On a take-out robot, a drag chain brings cables and air to the lower arm, and its moving end has to be fastened to the arm's side. The arm is an aluminium box, 80 mm deep, with a 6 mm wall there. The chain is 80 mm wide. Its end link is 60 long, runs parallel to the arm, and has two 5.5 mm holes 30 mm apart across its width.

The link's seat lies in the plane of the arm's mid-depth, and the chain's centre line is 58 mm out from the wall. A cover's inner face stands 101 mm out from the wall. Chain and cables pull with about 60 N along the arm, back and forth on every cycle. One per robot, 300 a year.

The link needs a seat square to the arm's wall, and one bend gives both faces. It is 3 mm DC01, cut by laser, bent and powder coated.

The seat is 60 mm long, like the link, and reaches 98 mm out from the wall. It backs the chain's full 80 mm width and stays 3 mm inside the cover. Two M5 screws with lock nuts hold the link, since the load reverses on every cycle.

The other leg is 36 mm deep and lies on the arm's wall. Two M5 screws go into threads in the 6 mm wall, 36 mm apart along the arm. The pull acts 58 mm out, so it tries to turn the angle on the wall: 60 x 58 / 36 = about 100 N on each screw, which is little for M5. The seat takes that pull in its own plane, where sheet is stiff.

CAD program (FreeCAD, mm):

```python
"""Arm chain angle, from the middle of the link's seat, 58 mm out from the arm's wall: x up along the arm, y out from the wall, z toward the link."""

import math
import FreeCAD as App
import Part
from FreeCAD import Vector

X, Y, Z = Vector(1, 0, 0), Vector(0, 1, 0), Vector(0, 0, 1)
CLEARANCE = {5: 5.5}
END_LINK, LINK_FLOOR, LINK_HOLES = 60, 4, (-15, 15)
THICK_SHEET = 3
ARM_W = 100
ARM_CHAIN = (80, 35, 80, 415, 895)
ARM_CHAIN_Y = 108
ARM_WALL_Y = ARM_W / 2 - ARM_CHAIN_Y


def chain_angle(wall_y, width, leg):
    """An angle on a beam's side that carries a chain's moving end."""
    t = THICK_SHEET
    r = 2 * t  # outside the bend; the inner radius is the thickness
    bend_y, bend_z = wall_y + r, -r

    def point(y, z):
        return Vector(-END_LINK / 2, y, z)

    def bend(radius):
        """A quarter turn from the wall's side up to the seat's."""
        k = radius * math.sqrt(0.5)
        return Part.Arc(point(bend_y - radius, bend_z), point(bend_y - k, bend_z + k), point(bend_y, bend_z + radius)).toShape()

    profile = Part.Wire([
        Part.makeLine(point(width / 2, 0), point(bend_y, 0)),
        bend(r),
        Part.makeLine(point(wall_y, bend_z), point(wall_y, -leg)),
        Part.makeLine(point(wall_y, -leg), point(wall_y + t, -leg)),
        Part.makeLine(point(wall_y + t, -leg), point(wall_y + t, bend_z)),
        bend(r - t),
        Part.makeLine(point(bend_y, -t), point(width / 2, -t)),
        Part.makeLine(point(width / 2, -t), point(width / 2, 0)),
    ])
    angle = Part.Face(profile).extrude(X * END_LINK)

    # Clearance holes
    d = CLEARANCE[5]
    wall_holes = [Part.makeCylinder(d / 2, t + 2, Vector(x, wall_y - 1, -25), Y) for x in (-18, 18)]
    link_holes = [Part.makeCylinder(d / 2, LINK_FLOOR + t + 1, Vector(0, y, -t - 1), Z) for y in LINK_HOLES]
    return angle.cut(wall_holes + link_holes)


result = chain_angle(ARM_WALL_Y, ARM_CHAIN[0], 36)
Part.show(result)
```
